Each corner of an outdoor robot has a housing that hangs a steered wheel on the hull. From the steering axis, x runs outward and z up from the floor, in mm. The hull's upright pad is at x -93, z 351, with M8 screws at ±18/±15, two 6 mm dowels at ±25 and a 12 mm cable bore to be sealed. A crossed-roller bearing, 80 outside × 13, enters from below to z 334.5; a 58 mm plate on its inner ring turns with it, up to z 337. Its clamp ring reaches into the seat, bears on the outer ring at z 321.5 and stays 0.1 clear of the housing's end at z 320.5, with sixteen M3 screws on an 88 circle. A gear ring of 70 diameter enters from above to z 349.5, and the motor's flange, as wide, lies over it up to z 367, with ten M3 screws through both on a 62 circle. The gear's 51 mm cup turns between gear ring and bearing. A cover with a 99.8 spigot, 3 deep, lies at z 376, with three M3 screws on a 115 circle. The wheel loads the bearing with 213 N m and the pad with 290. Keep within 90 of the axis outboard. 200 a year.

Bearing and gear must share one axis, and the pad must stand square to it, so I mill the housing from a block of 6061-T6. At 200 a year a casting would still need all these cuts.

The body is an octagon 128 mm across flats and 50 mm high, with a solid foot 64 mm wide toward the hull. Below it a 96 mm neck leaves 8 mm of wall round the bearing, enough for the clamp ring's M3 threads. A 15 mm web between the two seats backs both bearing and gear ring. Its 53 mm bore clears the turning cup by 1 mm and is cut together with the bearing seat. A recess 68 mm wide and 3 mm deep over the bearing clears the turning plate by 0.5 mm.

At the pad, 290 N m tips the foot on its edge, with the screw rows 10 and 40 mm away: 290,000 × 40 / (2 × 1,700) = 3.4 kN on each far screw. M8 threads 16 mm deep carry that. One dowel gets a hole and the other a slot. An O-ring groove surrounds the cable bore, and a well beside the motor lets the cable turn upward.

The model, in CadQuery:

```python
"""Steering housing."""

import math
import cadquery as cq

PITCH = {2.5: 0.45, 3: 0.5, 4: 0.7, 5: 0.8, 6: 1, 8: 1.25, 12: 1, 16: 1, 20: 1.5, 22: 1}
DOWEL_PLAY, DOWEL_SLOT, SLOT_SHORT = 0.05, 1, 0.5  # a piece that slips over two dowels: its hole and slot are so much wider, the slot so much longer and shallower than the hole


def circle_of(radius, count, start=0):
    return [(radius * math.cos(math.radians(start + 360 * k / count)), radius * math.sin(math.radians(start + 360 * k / count))) for k in range(count)]


def corners_of(u, v, about=(0, 0)):
    return [(about[0] + a * u, about[1] + b * v) for a, b in ((1, 1), (-1, 1), (-1, -1), (1, -1))]


TRACK = 362
MODULE_R = 35
MODULE_BOLTS = [at for k, at in enumerate(circle_of(31, 12)) if k % 6]
SPLINE_FACE = 17.5
STEER_FACE = 55
STEER_SEAT_R = 40
STEER_BEARING = (32.5, 45.5)
NECK_SPLIT = 46.5
NECK_BOLTS = circle_of(44, 16)
STEER_WAY = 53
NECK_R = 48
HOUSING_Z = 326
HOUSING_TOP = 376
HOUSING_FLAT = 64
CAP_ROOM = 50
CROSS_TOP = 312
STEER_MOUNT = CROSS_TOP + STEER_FACE
PAD_X, FOOT_HALF, FOOT_Z = 88, 32, 351  # the foot meets the hull's pad here; PAD_X is measured from the robot's middle, FOOT_X from the steering axis
FOOT_X = PAD_X - TRACK / 2
FOOT_BOLTS, FOOT_PINS, FOOT_WAY = corners_of(18, 15, (0, FOOT_Z)), [(25, FOOT_Z), (-25, FOOT_Z)], 12
CAP_BOLTS = circle_of(57.5, 3)


def drilled(diameter, depth):
    """A blind hole with the drill's point; the sign of depth is its direction."""
    tip = depth + math.copysign(diameter / 2 * math.tan(math.radians(20)), depth)
    return (
        cq.Workplane("XZ")
        .polyline([(0, 0), (diameter / 2, 0), (diameter / 2, depth), (0, tip)])
        .close()
        .revolve(360, (0, 0), (0, 1))
    )


def tapped(size, depth):
    """A blind thread, drilled two pitches deeper."""
    drill = drilled(size - PITCH[size], depth + math.copysign(2 * PITCH[size], depth))
    return drill.union(cq.Workplane("XY").circle(size / 2).extrude(depth))


def placed(tool, workplane, points):
    return workplane.pushPoints(points).eachpoint(lambda loc: tool.val().moved(loc), True)


def level(z):
    return cq.Workplane("XY", origin=(0, 0, z))


def foot_face():
    return cq.Workplane("YZ", origin=(FOOT_X, 0, 0))


neck, spline, bearing = (STEER_MOUNT - z for z in (NECK_SPLIT, SPLINE_FACE, STEER_BEARING[0]))

# octagonal body with the foot, blended where they meet
height = HOUSING_TOP - HOUSING_Z
foot = level(HOUSING_Z).center(FOOT_X / 2, 0).rect(-FOOT_X, 2 * FOOT_HALF).extrude(height)
blend_x = FOOT_HALF - HOUSING_FLAT * math.sqrt(2)
housing = (
    level(HOUSING_Z)
    .polyline(circle_of(HOUSING_FLAT / math.cos(math.radians(22.5)), 8, 22.5))
    .close()
    .extrude(height)
    .union(foot)
    .edges("|Z")
    .edges(cq.selectors.BoxSelector((blend_x - 1, -FOOT_HALF - 1, HOUSING_Z), (blend_x + 1, FOOT_HALF + 1, HOUSING_TOP)))
    .fillet(8.5)
    .union(level(neck).circle(NECK_R).extrude(HOUSING_Z - neck))
)

# bearing seat, steering way, module seat and cap room, with lead-ins
bore = (
    cq.Workplane("XZ")
    .polyline([
        (0, neck),
        (STEER_SEAT_R + 0.5, neck),
        (STEER_SEAT_R, neck + 0.5),
        (STEER_SEAT_R, bearing),
        (34, bearing),
        (34, bearing + 3),
        (STEER_WAY / 2, bearing + 3),
        (STEER_WAY / 2, spline),
        (MODULE_R, spline),
        (MODULE_R, STEER_MOUNT - 0.8),
        (MODULE_R + 0.8, STEER_MOUNT),
        (CAP_ROOM, STEER_MOUNT),
        (CAP_ROOM, HOUSING_TOP),
        (0, HOUSING_TOP),
    ])
    .close()
    .revolve(360, (0, 0), (0, 1))
)
housing = housing.cut(bore)

housing = housing.cut(placed(tapped(3, -8.5), level(spline), MODULE_BOLTS))
housing = housing.cut(placed(tapped(3, 8.5), level(neck), NECK_BOLTS))

# cable well
well = level(FOOT_Z - 9).center(-58, 0).rect(30, 20).extrude(HOUSING_TOP - FOOT_Z + 9).edges("|Z").fillet(6.5)
housing = housing.cut(well)

housing = housing.cut(placed(tapped(3, -10), level(HOUSING_TOP), CAP_BOLTS))
housing = housing.cut(placed(tapped(8, 16), foot_face(), FOOT_BOLTS))

# for two dowels that are pressed into the other piece: a slip hole locates on the first, and a slot that points at it clocks on the second
width = 6 + DOWEL_PLAY
housing = housing.cut(placed(drilled(width, 10), foot_face(), FOOT_PINS[:1]))
housing = housing.cut(foot_face().pushPoints(FOOT_PINS[1:]).slot2D(width + DOWEL_SLOT, width).extrude(10 - SLOT_SHORT))

housing = housing.cut(foot_face().center(0, FOOT_Z).circle(FOOT_WAY / 2).extrude(-70 - FOOT_X))
housing = housing.cut(foot_face().center(0, FOOT_Z).circle(11.3).circle(8.7).extrude(1.6))  # for an O-ring 18 x 2

result = housing
```
